The dust box of a vacuum robot is emptied through a hatch in its cover. The hatch has no latch: its seal must keep it shut, and keep outside air out.

- Hatch, polycarbonate: under its flange a plug 62 × 54 mm with corners of radius 5, 4.6 mm deep. Its root at the flange is rounded by 0.5 mm.
- Cover, polycarbonate: an opening 68 × 60 mm with corners of radius 8, 5 mm deep, its upper edge bevelled by 0.6 mm. Plug and opening share one centre.
- Suction up to 5,000 Pa draws the hatch inward; its flange takes that load.
- The owner peels the hatch up by a tab. It should let go below 15 N, but not when the box is carried or tipped.
- Fine dust, weekly opening, rinsing under the tap. The seal must not come off or get lost.
- Volume: 300,000 a year.

A loose ring would be lost in the sink, so the seal is moulded straight onto the finished hatch, in TPE of about Shore 50 A.

A solid band filling the 3 mm gap would be stiff and would need close moulding tolerances. Instead a band 1 mm thick covers the plug's full height and its rounded root, and one thin lip bridges the remaining 2 mm. The lip stands 2.3 mm out from the band, so it is 0.3 mm larger than the opening on every side. It takes up the scatter of two mouldings by bending.

The lip tapers from 0.9 mm at its root to 0.5 mm at the edge. Its lower side slopes, so it slides past the bevel as the hatch goes in and folds upward. To come out it has to fold over the other way, and that holds the hatch. I estimate about 12 N to open it, still to be tested.

The lip sits near the plug's lower end, well inside the opening.

CAD program (build123d, mm):

```python
"""Hatch seal. A soft band, Shore 50 A, with a thin lip that folds over in the cover's collar: it lets go at about 12 N.

Drawn where it sits in the robot: the opening's centre is at x = -52, y = 18, the flange's underside on z = 73, and the plug points down.
"""

import math
from build123d import *

DRAFT = 0.6
RIB_R = 0.5
BOX_WALL = 2
Z_BOX_RIM = 70.6
RIDGE = 0.4
Z_BOX_COVER = Z_BOX_RIM + RIDGE
Z_BOX_TOP = Z_BOX_COVER + BOX_WALL
HATCH_AT = (-52, 18)
HATCH_W = 68
HATCH_L = 60
HATCH_R = 8
HATCH_PLUG = 4.6
SEAL_ROOM = 3
SEAL_LIP = 0.5
SEAL_PRESS = 0.3


def pads(places, w, h, r=0):
    with BuildSketch() as outline:
        with Locations(*places):
            RectangleRounded(w, h, r) if r else Rectangle(w, h)
    return outline.sketch


def grown(outline, by):
    return Sketch([Face(f.outer_wire().offset_2d(by, Kind.INTERSECTION)) for f in outline.faces()])


def pull(outline, z0, z1, draft=DRAFT, mode=Mode.ADD, plane=Plane.XY):
    """The outline at z0, extruded to z1: it narrows on the way by the draft, or widens if that is negative."""
    if draft < 0:
        return pull(grown(outline, abs(z1 - z0) * math.tan(math.radians(-draft))), z1, z0, -draft, mode, plane)
    feature = extrude([f if f.normal_at().Z > 0 else -f for f in outline.faces()], abs(z1 - z0), taper=draft, mode=Mode.PRIVATE)
    solids = [s if s.center().Z * (z1 - z0) > 0 else s.mirror(Plane.XY) for s in feature.solids()]
    return add([s.moved(plane.offset(z0).location) for s in solids], mode=mode)


def round_at(z, r):
    """Rounds the edges that the last feature has left at this height."""
    return fillet(edges(Select.LAST).filter_by_position(Axis.Z, z - 0.01, z + 0.01).filter_by(lambda edge: edge.bounding_box().size.Z < 0.01), r)


def stack(outline, rows):
    """A body whose section is outline(offset), through rows of (offset, height) from the bottom up."""
    with BuildPart() as body:
        for (a, z0), (b, z1) in zip(rows, rows[1:]):
            if z1 > z0:
                pull(outline(max(a, b)), *((z0, z1) if a >= b else (z1, z0)), math.degrees(math.atan2(abs(a - b), z1 - z0)))
    return body.part


def hatch_outline(by=0):
    return pads([HATCH_AT], HATCH_W + 2 * by, HATCH_L + 2 * by, HATCH_R + by)


top, low, band = Z_BOX_TOP, Z_BOX_TOP - HATCH_PLUG, 1 - SEAL_ROOM
with BuildPart() as seal:
    add(stack(hatch_outline, [(band, low), (band, low + 1), (SEAL_PRESS, low + 1.4), (SEAL_PRESS, low + 1.4 + SEAL_LIP), (band, low + 1.4 + SEAL_LIP), (band, top)]))
    with BuildPart(mode=Mode.SUBTRACT):
        pull(hatch_outline(), top, top + 1, 0)
        pull(hatch_outline(-SEAL_ROOM), top, low)
        round_at(top, RIB_R)

result = seal.part
```
